A palm-size drone needs a black nose piece that closes the front of its white ABS fuselage and carries the camera. Measured from the floor under the craft's centre, with the nose towards -y, the opening tapers inside from about 20.6 mm wide at y = -32 to 17.1 at the shell's edge at y = -35, where it spans z = 11 to 24; cross ribs stand behind it at y = -32.35, outboard of x = ±8. The fuselage parts at z = 18 into a lower and an upper shell; the piece goes into the lower one from above, before the upper one closes over it. The camera is a block 8 x 8 x 3.6 with a barrel 6 in diameter and 3 long, its front shoulder at y = -32.9 and its lens axis level at z = 17.5; the piece may stand up to 3 mm out of the shell, must take light bumps, and is needed 50,000 times a year.

The taper does most of the work: the visor is a cup that follows the inside of the nose with 0.1 mm left for cement, so it can't come out forwards, and its back edge at y = -32.4 bears on the ribs. ABS cements well to the ABS shell, and black moulding needs no paint.

Skin and front are 1 mm thick. The front is curved to a 42 mm radius and stands 1.5 mm proud of the shell.

A sleeve behind the front takes the barrel in a 6.2 mm hole, with 0.1 mm all round for glue. The hole is countersunk outside so that its edge keeps back from the picture. The camera's shoulder rests on the sleeve's end. A round barrel could still turn, so two lugs reach 0.5 mm back along the block's sides, 0.1 mm clear of each. They are only 3 mm high, so the block can still turn about 3.5° either way (its sides, 4 mm from the axis, then meet the lugs' corners, 4.1 mm out and 1.5 mm up or down); to keep the horizon level, it must be held square to the visor while the glue sets.

The model, in build123d:

```python
"""Visor."""

import functools
import math
from bisect import bisect
from itertools import accumulate
from build123d import *

HEIGHT = 35
PARTING = 18  # seam between the upper and the lower mouldings
WALL = 1.0
RIB = 0.9
PLAY = 0.2  # between mouldings that slide or nest
HULL = [(-37.5, 8.1, 6.7, 22.0, 23.8, 11.4), (-35, 9.7, 8.1, 22.6, 25.2, 9.8), (-32, 11.4, 9.6, 23.0, 26.5, 8.0), (-27.5, 12.9, 10.8, 23.2, 27.7, 6.0),
        (-22, 13.4, 11.5, 23.1, 28.5, 4.7), (-14, 13.5, 12.0, 22.9, 29.1, 4.1), (0, 13.5, 12.4, 22.7, 29.3, 4.0), (14, 13.5, 11.7, 23.2, 28.9, 4.1),
        (22, 13.4, 10.9, 23.6, 28.3, 4.6), (28, 12.8, 10.0, 23.8, 27.3, 5.7), (31.5, 11.7, 9.0, 23.6, 26.9, 6.7), (33.7, 10.2, 7.7, 23.3, 26.5, 7.7),
        (35.2, 8.0, 5.9, 23.0, 26.0, 8.7), (36.2, 5.8, 4.2, 22.8, 25.5, 9.5)]
SHOULDER_ANGLE, FLANK_ANGLE = 30, 62  # below and above the crease at the canopy's foot
BELLY_FULLNESS, HULL_DRAFT = 4.0, 2.5
VISOR_FRONT, VISOR_BACK, VISOR_R = -36.5, -32.4, 42
CAMERA_Z = 17.5
CAMERA_Y = -32.9
CAMERA_BLOCK = 8.0
BARREL_D = 6.0
ON_FLOOR = (Align.CENTER, Align.CENTER, Align.MIN)


def slope(degrees):
    return math.tan(math.radians(degrees))


def faired(rows, count, sizes=3):
    """count rows at even steps, on curves that pass through the given rows and never overshoot them."""
    steps = [math.hypot(b[0] - a[0], max(abs(v - u) for u, v in zip(a[1:sizes + 1], b[1:sizes + 1]))) for a, b in zip(rows, rows[1:])]
    rates = [[(v - u) / step for u, v in zip(a, b)] for a, b, step in zip(rows, rows[1:], steps)]
    slopes = [rates[0], *([2 * p * q / (p + q) if p * q > 0 else 0 for p, q in zip(a, b)] for a, b in zip(rates, rates[1:])), rates[-1]]
    run, out = [0, *accumulate(steps)], []
    for i in range(count):
        s = run[-1] * i / (count - 1)
        k = min(bisect(run, s), len(steps)) - 1
        t, h = (s - run[k]) / steps[k], steps[k]
        out.append([(1 + 2 * t) * (1 - t) ** 2 * a + t * (1 - t) ** 2 * h * p + t * t * (3 - 2 * t) * b + t * t * (t - 1) * h * q
                    for a, b, p, q in zip(rows[k], rows[k + 1], slopes[k], slopes[k + 1])])
    return out


def thinned(rows, wall, ways):
    """Rows of the surface that lies a wall further in; ways tells for each size whether it then shrinks or grows."""
    out = []
    for k, row in enumerate(rows):
        a, b = rows[max(k - 1, 0)], rows[min(k + 1, len(rows) - 1)]
        out.append([row[0], *(row[i] + way * wall * math.hypot(1, (b[i] - a[i]) / (b[0] - a[0])) for i, way in enumerate(ways, 1))])
    return out


def canopy_section(y, half, foot, foot_z, crown, _):
    """The fuselage above the seam: two shoulders, and the canopy's arch between them."""
    edge, rise = half - (foot_z - PARTING) * slope(HULL_DRAFT), crown - foot_z
    shoulder = [(half, PARTING), (edge, foot_z - (edge - foot) * slope(SHOULDER_ANGLE)), (foot, foot_z)]
    flank = foot - rise / slope(FLANK_ANGLE)
    arch = [(foot, foot_z), (flank, crown), (0.6 * flank, crown + 0.1 * rise)]
    other_side = lambda points: [(-x, z) for x, z in points[::-1]]
    return [Edge.make_bezier(*((x, y, z) for x, z in points)) for points in (shoulder, arch + other_side(arch), other_side(shoulder))]


def belly_section(y, half, *heights):
    """The fuselage below the seam: a full superellipse that leans in by the draft."""
    power, depth = 2 / BELLY_FULLNESS, PARTING - heights[-1]
    lean, fine = slope(HULL_DRAFT) * depth, []
    for k in range(401):
        down, out = math.sin(k * math.pi / 400) ** power if 0 < k < 400 else 0, math.cos(k * math.pi / 400)
        fine.append(Vector((half - lean * down) * math.copysign(abs(out) ** power, out), y, PARTING - depth * down))
    run = [0, *accumulate((b - a).length for a, b in zip(fine, fine[1:]))]
    spots = [(bisect(run, s := run[-1] * k / 12) - 1, s) for k in range(1, 12)]
    points = [fine[0], *(fine[i] + (fine[i + 1] - fine[i]) * ((s - run[i]) / (run[i + 1] - run[i])) for i, s in spots), fine[-1]]
    ways = [Vector(-lean, 0, way * depth).normalized() * (run[-1] / 12) for way in (-1, 1)]
    return [Edge.make_spline(points, ways, parameters=list(range(13)), scale=False)]


def hull_rows(wall):
    return faired(thinned(HULL, wall, (-1, -0.8, -0.7, -1, 1)), 30, sizes=5)


def nose_cone(wall, front):
    """The fuselage's nose, a wall further in, from the visor's back to a curved front."""
    with BuildPart() as cone:
        add(Solid.make_loft([Wire(canopy_section(*row) + belly_section(*row)) for row in hull_rows(wall)[:8]]))
        with BuildSketch():
            with Locations((0, VISOR_FRONT + VISOR_R)):
                Circle(VISOR_R - front)
            with Locations((0, VISOR_BACK)):
                Rectangle(3 * VISOR_R, 3 * VISOR_R, align=(Align.CENTER, Align.MIN), mode=Mode.SUBTRACT)
        extrude(amount=HEIGHT, mode=Mode.INTERSECT)
    return cone.part


@functools.cache
def make_visor():
    """Cemented into the lower shell's taper, with 0.1 for the bond line and its back against the ribs; it carries the camera head."""
    outside, inside = nose_cone(WALL + 0.1, 0), nose_cone(2 * WALL + 0.1, WALL)
    seat = Plane((0, CAMERA_Y, CAMERA_Z), x_dir=(1, 0, 0), z_dir=(0, -1, 0))
    depth = CAMERA_Y - VISOR_FRONT
    with BuildPart() as visor:
        add(outside)
        add(inside, mode=Mode.SUBTRACT)
        # sleeve for the lens, and two lugs that keep the camera within about 3.5° of level
        with Locations(seat):
            Cone(BARREL_D / 2 + WALL + 0.1, BARREL_D / 2 + WALL + 0.15, depth - 0.7, align=ON_FLOOR)
            with Locations((0, 0, VISOR_BACK - CAMERA_Y - 1)), GridLocations(CAMERA_BLOCK + RIB + PLAY, 1, 2, 1):
                Box(RIB, 3, depth - 0.4, align=ON_FLOOR)
            with Locations((0, 0, depth)):
                CounterSinkHole(BARREL_D / 2 + 0.1, BARREL_D / 2 + 0.7, depth + 1, counter_sink_angle=90)
    return visor.part


result = make_visor()
```
